A clockwork walking toy carries its shafts between two side plates, 14 mm apart. Design the right one; 50,000 a year.

Datum: middle axle, x forward, y up, in mm.
- 2 mm axles and pins turn at x = 46, 0, −11, −35 and −46, y = 0; a 2.9 mm arbor at (23, 0).
- 1.52 mm pivots turn at (−56.16, 0.93), (−64.22, 3.86) and (−70.98, 6.33).
- Rivets pass at (−23, 0), 2.4 mm thick, and (55, −4.7), 1.4 mm. A 2.8 mm eyelet sits at (50.7, 2.2).
- The left plate's tabs, 2.4 x 0.5 mm, arrive at (57.6, 4.2), (−75.4, 11.4) and (−77.6, 5.3), lying at 45°, 25° and 115° to x.
- This piece closes the lower jaw. The left plate has a notch for it, 2.65 mm wide, at (57.6, −4.2), at −45°.
- Gears run 0.2 mm inside the plate; wheel hubs start 13 mm outside its inner face.
- Shaft loads: about 10 N in a run, and 30 N at x = 0 while winding. Indoor use, with falls from a desk. The outside shows.

Twelve holes and three slots in exact relation, 50,000 times a year, call for a progressive die. I use 0.5 mm stainless 304, since it shows and needs no paint.

A flat strip over 140 mm long would bend in a fall, so its edges fold outward, away from the gears. The flanges reach 2 mm past the bend on top and 2.5 mm below, and the plate stands 13 mm high. The last pivots climb, so the tail rises by 20°; the flanges are notched there, because a fold can't run round a corner.

Shafts turn directly in the sheet: 2.1 mm holes for axles, 3 mm for the arbor, 1.6 mm for pivots. Rivet holes have only 0.05 mm of play, because the rivets locate the plates. The slots are 0.25 mm larger than the tabs both ways, so they don't fight the rivets. About 0.8 mm of sheet remains outside each slot.

The lower jaw is a lip folded inward across the 14 mm gap. Its 2.4 mm tab is bent over in the left plate's notch.

The model, in build123d:

```python
"""Right plate."""

from collections import namedtuple
from math import atan2, cos, degrees, radians, sin, sqrt, tan
from build123d import *

SHEET, BEND_R = 0.5, 0.5
INNER = 14  # between the plates
HEIGHT = 13
FOLD = SHEET + BEND_R  # from the start of a bend to its outer face
EDGE = HEIGHT / 2 - FOLD  # where the flanges start to bend
TOP_FLANGE, BOTTOM_FLANGE = 2, 2.5  # beyond the bend
TOP_FLANGE_X, BOTTOM_FLANGE_X = 54, 50  # front ends
KINK_X, TAIL_RISE, TAIL_TIP = -53.6, 20, 28
RELIEF = 0.8  # the flanges are notched where the tail rises
MOUTH_X = 53.8  # corner of the 90 degree mouth
JAW_FROM, JAW_TO = 3.3, 8  # along the mouth's edges
TAB_WIDTH = 2.4
TAB_PLAY = 0.25
SLOT_RIM = 0.9
SLOT_WIDTH = SHEET + TAB_PLAY  # the two rivets locate the plates, the tabs only hold them
CORNER_FILL = 0.85  # what the rounded corner of a bent-over tab takes of its length, in thicknesses
LIP_LAP = 0.6  # the lower lip's tab lies in a notch of the left plate
FLAT_LIP_TAB = SHEET + LIP_LAP + CORNER_FILL * SHEET
CAP_SEAM = 0.1  # between the two halves of the tail cap
EYE = (50.7, 2.2)
EYELET_D = 2.8
Gear = namedtuple("Gear", "module teeth shift thinning")
MAIN_GEAR, AXLE_GEAR, SMALL_IDLER, LARGE_IDLER = (Gear(0.5, teeth, 0, 0.04) for teeth in (68, 24, 20, 28))
TAKE_OFF, FIRST_PINION = Gear(0.4, 43, -0.3, 0.08), Gear(0.4, 8, 0.3, 0)
FIRST_WHEEL, SECOND_PINION = Gear(0.35, 41, -0.3, 0.07), Gear(0.35, 8, 0.3, 0)
SECOND_WHEEL, GOVERNOR_PINION = Gear(0.3, 39, -0.3, 0.06), Gear(0.3, 9, 0.3, 0)
RUNNING_PLAY = 0.1
AXLE_D = 2
ARBOR_HOLE = 3
PIVOT_HOLE = 1.6
Rivet = namedtuple("Rivet", "head_d head_h shank_d tail_d set_d set_h hollow_d")
TIE_RIVET, ANCHOR_RIVET = Rivet(3.8, 0.8, 2.4, 1.8, 2.8, 0.5, 1.1), Rivet(2.6, 0.6, 2, 1.4, 2, 0.4, 0)
RIVET_PLAY = 0.05
ANCHOR = (55, -4.7)


def apart(a, b):
    """Centre distance of two gears."""
    return a.module * (a.teeth + b.teeth) / 2


def tail(along, up=0):
    """A point of the raised tail, measured from the kink."""
    rise = radians(TAIL_RISE)
    return Vector(KINK_X - along * cos(rise) + up * sin(rise), along * sin(rise) + up * cos(rise))


def jaw(along, back, side=1):
    """A point behind the upper (side 1) or lower (side -1) edge of the mouth."""
    return Vector(MOUTH_X + (along - back) / sqrt(2), side * (along + back) / sqrt(2))


MIDDLE = Vector(0, 0)
ARBOR = Vector(apart(MAIN_GEAR, AXLE_GEAR), 0)
FRONT = ARBOR * 2
IDLER_1 = Vector(-apart(AXLE_GEAR, SMALL_IDLER), 0)
IDLER_2 = IDLER_1 - Vector(apart(SMALL_IDLER, LARGE_IDLER), 0)
IDLER_3 = IDLER_2 * 2 - IDLER_1
REAR = IDLER_2 * 2
FIRST_ALONG = sqrt(apart(TAKE_OFF, FIRST_PINION) ** 2 - ((REAR.X - KINK_X) * sin(radians(TAIL_RISE))) ** 2) - (REAR.X - KINK_X) * cos(radians(TAIL_RISE))
SECOND_ALONG = FIRST_ALONG + apart(FIRST_WHEEL, SECOND_PINION)
FIRST, SECOND, GOVERNOR = tail(FIRST_ALONG), tail(SECOND_ALONG), tail(SECOND_ALONG + apart(SECOND_WHEEL, GOVERNOR_PINION))
Fold = namedtuple("Fold", "a b way tip")


def flange(a, b, way, width, first_r=0.3, last_r=0.3):
    return Fold(a, b, way, [(0, width, first_r), ((b - a).length, width, last_r)])


def bridge(a, b, tab_length, way=1, before=0, beyond=0):
    """A fold that spans the frame and ends in a tab. Past its bend it widens by before at a, and by beyond at b."""
    width, span = (b - a).length, INNER - BEND_R
    near, far = (width - TAB_WIDTH) / 2, (width + TAB_WIDTH) / 2
    tab = [(near, span, 0), (near, span + tab_length, 0), (far, span + tab_length, 0), (far, span, 0)]
    first = [(0, CAP_SEAM, 0), (-before, before / 2, 0.3)] * bool(before)
    last = [(width + beyond, beyond / 2, 0.3), (width, CAP_SEAM, 0)] * bool(beyond)
    return Fold(a, b, way, [*first, (-before, span, 0.3), *tab, (width + beyond, span, 0.3), *last])


def fold_axes(fold):
    along = (fold.b - fold.a).normalized()
    return along, Vector(along.Y, -along.X)


def rounded(corners, plane=Plane.XY):
    """A polygon with a radius at each corner."""
    with BuildSketch(plane) as sketch:
        Polygon(*[point for point, _ in corners], align=None)
        for point, radius in corners:
            if radius:
                fillet(sketch.vertices().sort_by_distance(point)[0], radius)
    return sketch.sketch


def web(outline):
    """The flat part of a sheet piece."""
    corners = []
    for item in outline:
        corners += [(item.a, 0), (item.b, 0)] if isinstance(item, Fold) else [item]
    return rounded(corners)


def add_fold(fold, thick=SHEET, radius=BEND_R):
    """Adds a right-angled bend and what lies beyond it to the piece being built."""
    along, out = fold_axes(fold)
    up = Vector(0, 0, fold.way)
    centre = fold.a + up * radius + Vector(0, 0, thick * (fold.way > 0))
    with BuildSketch(Plane(centre, x_dir=out, z_dir=-along * fold.way)) as bend:
        Circle(radius + thick)
        Circle(radius, mode=Mode.SUBTRACT)
        Rectangle(radius + thick, radius + thick, align=(Align.MIN, Align.MAX), mode=Mode.INTERSECT)
    width = (fold.b - fold.a).length
    extrude(bend.sketch, width, dir=along)
    face = Plane(centre + out * radius, x_dir=along, z_dir=out * fold.way)
    corners = [(Vector(0, 0), 0), *[(Vector(u, v), r) for u, v, r in fold.tip], (Vector(width, 0), 0)]
    extrude(rounded(corners, face), thick, dir=out)


def add_clinch(root, across, width, thick, lap):
    """Adds the end of a tab, bent flat toward across; root is the plane in which it leaves its slot."""
    with BuildSketch(Plane(root.origin, x_dir=across, z_dir=across.cross(root.z_dir))) as end:
        with Locations((-thick / 2, 0)):
            Rectangle(thick + lap, thick, align=Align.MIN)
        fillet(end.vertices().sort_by_distance((-thick, thick))[0], thick * 0.9)
    extrude(end.sketch, width / 2, both=True)


KINK_SHIFT = EDGE * tan(radians(TAIL_RISE / 2))
CAP_CORNER, CAP_TIP = TAIL_TIP - FOLD * sqrt(2) - EDGE, TAIL_TIP - FOLD * sqrt(2)
TOP_KINK_GAP, BOTTOM_KINK_GAP = RELIEF + 0.1, RELIEF / 2


def flanges(way, tail_end):
    """Tail bottom, bottom, top and tail top flange of a side plate."""
    return (
        flange(tail(tail_end, -EDGE), tail(BOTTOM_KINK_GAP - KINK_SHIFT, -EDGE), way, BOTTOM_FLANGE, first_r=1.5),
        flange(Vector(KINK_X - KINK_SHIFT + BOTTOM_KINK_GAP, -EDGE), Vector(BOTTOM_FLANGE_X, -EDGE), way, BOTTOM_FLANGE, last_r=2),
        flange(Vector(TOP_FLANGE_X, EDGE), Vector(KINK_X + KINK_SHIFT + TOP_KINK_GAP, EDGE), way, TOP_FLANGE, first_r=1.5),
        flange(tail(KINK_SHIFT + TOP_KINK_GAP, EDGE), tail(tail_end, EDGE), way, TOP_FLANGE, last_r=1.2),
    )


def relief(x, side, way):
    """The notch beside a flange's front end, where the wall goes on at full height."""
    return [(Vector(x + RELIEF, side * EDGE), 0), (Vector(x + RELIEF, side * HEIGHT / 2), 0.3)][::way]


def bridges(tab_length=SHEET):
    """The left plate's upper jaw and the two halves of its tail cap. Their tabs pass through this plate's slots."""
    inset = RELIEF / 3
    closing = inset * sqrt(2) + BEND_R - CAP_SEAM / sqrt(2)
    return (
        bridge(jaw(JAW_FROM, FOLD), jaw(JAW_TO, FOLD), tab_length),
        bridge(tail(CAP_CORNER + inset, EDGE - inset), tail(CAP_TIP - inset, inset), tab_length, beyond=closing),
        bridge(tail(CAP_TIP - inset, -inset), tail(CAP_CORNER + inset, inset - EDGE), tab_length, before=closing),
    )


def lower_lip(tab_length=SHEET):
    return bridge(jaw(JAW_TO, FOLD, -1), jaw(JAW_FROM, FOLD, -1), tab_length, way=-1)


def right_outline(tab_length=SHEET):
    tail_end = CAP_CORNER - 2 * RELIEF
    tail_bottom, bottom, top, tail_top = flanges(1, tail_end)
    lip = lower_lip(tab_length)
    rim = SLOT_RIM * sqrt(2)
    shoulder = [(tail(tail_end + RELIEF, EDGE), 0), (tail(tail_end + RELIEF, HEIGHT / 2), 0.3), (tail(TAIL_TIP + rim - HEIGHT / 2, HEIGHT / 2), 1)]
    lower_shoulder = [(tail(TAIL_TIP + rim - HEIGHT / 2, -HEIGHT / 2), 1), (tail(tail_end + RELIEF, -HEIGHT / 2), 0.3), (tail(tail_end + RELIEF, -EDGE), 0)]
    return [
        tail_bottom, bottom, *relief(BOTTOM_FLANGE_X, -1, 1), (Vector(lip.a.X - RELIEF / 4, -HEIGHT / 2), 0),
        lip, (jaw(-FOLD, -SLOT_RIM), 0.3),
        (Vector(MOUTH_X + rim + HEIGHT / 2, HEIGHT / 2), 0.8), *relief(TOP_FLANGE_X, 1, -1),
        top, tail_top, *shoulder, (tail(TAIL_TIP + rim), 2), *lower_shoulder,
    ]


def plate_holes(left):
    """Centre and diameter of each round hole."""
    holes = [(at, AXLE_D + RUNNING_PLAY) for at in (FRONT, MIDDLE, REAR, IDLER_1, IDLER_3)]
    holes += [(at, PIVOT_HOLE) for at in (FIRST, SECOND, GOVERNOR)]
    holes += [(ARBOR, ARBOR_HOLE), (Vector(EYE), EYELET_D + RIVET_PLAY)]
    holes += [(IDLER_2, (TIE_RIVET.tail_d if left else TIE_RIVET.shank_d) + RIVET_PLAY)]
    return holes + [(Vector(ANCHOR), (ANCHOR_RIVET.shank_d if left else ANCHOR_RIVET.tail_d) + RIVET_PLAY)]


def tab_middle(fold):
    """Where a bridge's tab passes through the other plate."""
    return (fold.a + fold.b) / 2 + fold_axes(fold)[1] * (BEND_R + SHEET / 2)


def heading(way):
    return degrees(atan2(way.Y, way.X))


clinched = True

outline = right_outline(SHEET if clinched else FLAT_LIP_TAB)
with BuildPart() as plate:
    extrude(web(outline), SHEET, dir=(0, 0, 1))
    for fold in outline:
        if isinstance(fold, Fold):
            add_fold(fold)
    with BuildSketch():
        for at, d in plate_holes(left=False):
            with Locations(at):
                Circle(d / 2)
        for fold in bridges():
            with Locations(tab_middle(fold)):
                Rectangle(TAB_WIDTH + TAB_PLAY, SLOT_WIDTH, rotation=heading(fold.b - fold.a))
    extrude(amount=SHEET, mode=Mode.SUBTRACT)
    if clinched:
        lip = lower_lip()
        add_clinch(Plane(tab_middle(lip) - Vector(0, 0, INNER + SHEET), z_dir=(0, 0, -1)), -fold_axes(lip)[1], TAB_WIDTH, SHEET, LIP_LAP)

result = plate.part
```
